- The non-turning ring of a helicopter's swashplate. Three servo links lift it by 20 mm and tilt it by 8°.
- Datum: mast axis, in the plane of the links' three balls; x aft, y starboard.
- Balls: at (22.5, ±40) and (−45, 0). Each is 12 mm wide and held by an M4 × 20 screw along y. The front one is screwed on from port.
- Bearing inside: 40 × 52 × 7, upper face 1.5 mm above the datum, held by a 52 mm internal snap ring 1.5 mm thick. No load may rest on glue.
- A 5 × 50 mm steel pin points aft, ends at x = 79, and stops the ring from turning.
- At full tilt the front link leans in under its arm.
- Load: up to 320 N from each link.
- 120 a year.

The bearing sets the core: a 52.04 mm seat in a 62 mm ring, 13.5 mm high. A 3 mm lip carries it from below and a snap ring from above, so the compound in the seat only takes up play. Beside the snap ring's groove the wall is 4.25 mm.

Three bosses bring their faces to 6 mm from each ball's centre, half the ball's width, and each has an M4 thread. The front arm is 10 mm wide and lies to starboard of its ball. Its underside is cut away by 3 mm, so the link stays clear at full tilt. There, 320 N at 10 mm bends a 10 × 10.5 mm section with 17 MPa. The same force acts 11 mm to port of the arm's middle and twists it with 16 MPa of shear. Together that is equivalent to about 32 MPa, still little for 7075-T6.

The pin is pressed 11 mm into a fourth boss. Thin arms and M4 threads under reversing load suit 7075-T6, milled from plate with the edge holes drilled in a jig.

The part in CadQuery (millimetres):

```python
"""Lower swash ring."""

import math
import cadquery as cq

SIDES = (-1, 1)  # port, starboard
PITCH = {3: 0.5, 4: 0.7, 5: 0.8, 6: 1, 8: 1.25}  # ISO metric coarse
LEAD_IN = 0.5
BOND_PLAY = 0.04  # for retaining compound, where a press would pinch a thin bearing
INNER = 55
PLATE_T = 4
OUTER = INNER + PLATE_T
B6808 = (40, 52, 7)
SWASH_R = 45
SNAP_GROOVE = 1.6
SNAP_LAND = 1.9
BORE_SNAP_D = 53.5
BALL_HALF = 6
HORN_T = 5
SERVO_NOSE = 8
SERVO_FACE = BALL_HALF + HORN_T + SERVO_NOSE  # from a horn's ball to its servo's mounting face
SERVO_Y = OUTER - SERVO_FACE
SERVO_BALLS = [(SWASH_R / 2, -SERVO_Y), (SWASH_R / 2, SERVO_Y), (-SWASH_R, 0)]


def tap(x, y, side, d, depth):
    """Blind threads along Y, with the tap drill three pitches deeper."""
    core, floor = d - PITCH[d], depth + 3 * PITCH[d]
    steps = [(0, 0), (d, 0), (d, -depth), (core, -depth), (core, -floor), (0, -floor - 0.18 * core)]
    return (
        cq.Workplane("XY")
        .polyline([(x + w / 2, side * (y + v)) for w, v in steps])
        .close()
        .revolve(360, (x, 0), (x, 1))
    )


RING_TOP = 5
RING_LOW = -8.5
RING_D = 62
PIN_HOLE = 4.97
PIN_SPAN = (29, 79)
SWASH_SEAT_TOP = RING_TOP - SNAP_LAND - SNAP_GROOVE  # of the bearing, above the lower ring's balls
SWASH_SEAT_LOW = SWASH_SEAT_TOP - B6808[2]
ARM_RELIEF_X, ARM_RELIEF = -35, 3  # under the lower ring's front arm, where the link leans at full tilt

# z = 0 is the plane of its three balls
seat = B6808[1] + BOND_PLAY
(x, _), face = SERVO_BALLS[0], SERVO_Y - BALL_HALF
height = RING_TOP - RING_LOW
plan = cq.Workplane("XY", origin=(0, 0, RING_LOW))

lugs = (
    plan.polyline([
        (0, -RING_D / 2), (12, -face), (x + 5.5, -face), (RING_D / 2 + 1, -6), (40, -6),
        (40, 6), (RING_D / 2 + 1, 6), (x + 5.5, face), (12, face), (0, RING_D / 2),
    ])
    .close()
    .extrude(height)
)
lugs = lugs.edges("|Z").filter(lambda e: abs(e.Center().x - (x + 5.5)) < 0.01).fillet(2)
lugs = lugs.edges("|Z").filter(lambda e: abs(e.Center().x - (RING_D / 2 + 1)) < 0.01).fillet(3.5)
lugs = lugs.edges("|Z and >X").fillet(1)

arm = (
    plan.moveTo(-SWASH_R / 2 - 12.5, BALL_HALF + 5)
    .rect(SWASH_R - 15, 10)
    .extrude(height)
    .edges("|Z")
    .fillet(1)
)

ring = plan.circle(RING_D / 2).extrude(height).union(lugs).union(arm)
ring = (
    ring.edges("|Z")
    .filter(lambda e: abs(math.hypot(e.Center().x, e.Center().y) - RING_D / 2) < 0.01 and e.Center().x < -20)
    .fillet(3.5)
)
ring = ring.cut(
    cq.Workplane("XY")
    .box(2 * SWASH_R + ARM_RELIEF_X, 2 * RING_D, ARM_RELIEF, centered=(False, True, False))
    .translate((-2 * SWASH_R, 0, RING_LOW))
)

# the bearing's seat, snap ring groove and shoulder
bore = (
    cq.Workplane("XZ")
    .polyline([
        (0, RING_TOP),
        (seat / 2 + LEAD_IN, RING_TOP),
        (seat / 2, RING_TOP - LEAD_IN),
        (seat / 2, SWASH_SEAT_TOP + SNAP_GROOVE),
        (BORE_SNAP_D / 2, SWASH_SEAT_TOP + SNAP_GROOVE),
        (BORE_SNAP_D / 2, SWASH_SEAT_TOP),
        (seat / 2, SWASH_SEAT_TOP),
        (seat / 2, SWASH_SEAT_LOW),
        ((B6808[1] - 3) / 2, SWASH_SEAT_LOW),
        ((B6808[1] - 3) / 2, RING_LOW),
        (0, RING_LOW),
    ])
    .close()
    .revolve(360, (0, 0), (0, 1))
)
ring = ring.cut(bore)

for s in SIDES:
    ring = ring.cut(tap(x, face, s, 4, 9.2))

ring = ring.cut(cq.Workplane("XZ", origin=(-SWASH_R, BALL_HALF, 0)).circle(4 / 2).extrude(-10))

# with the drill's point left in
pin_hole = (
    cq.Workplane("XY")
    .polyline([(40, 0), (40, PIN_HOLE / 2), (PIN_SPAN[0], PIN_HOLE / 2), (PIN_SPAN[0] - 0.3 * PIN_HOLE, 0)])
    .close()
    .revolve(360, (0, 0), (1, 0))
)
ring = ring.cut(pin_hole)

result = ring
```
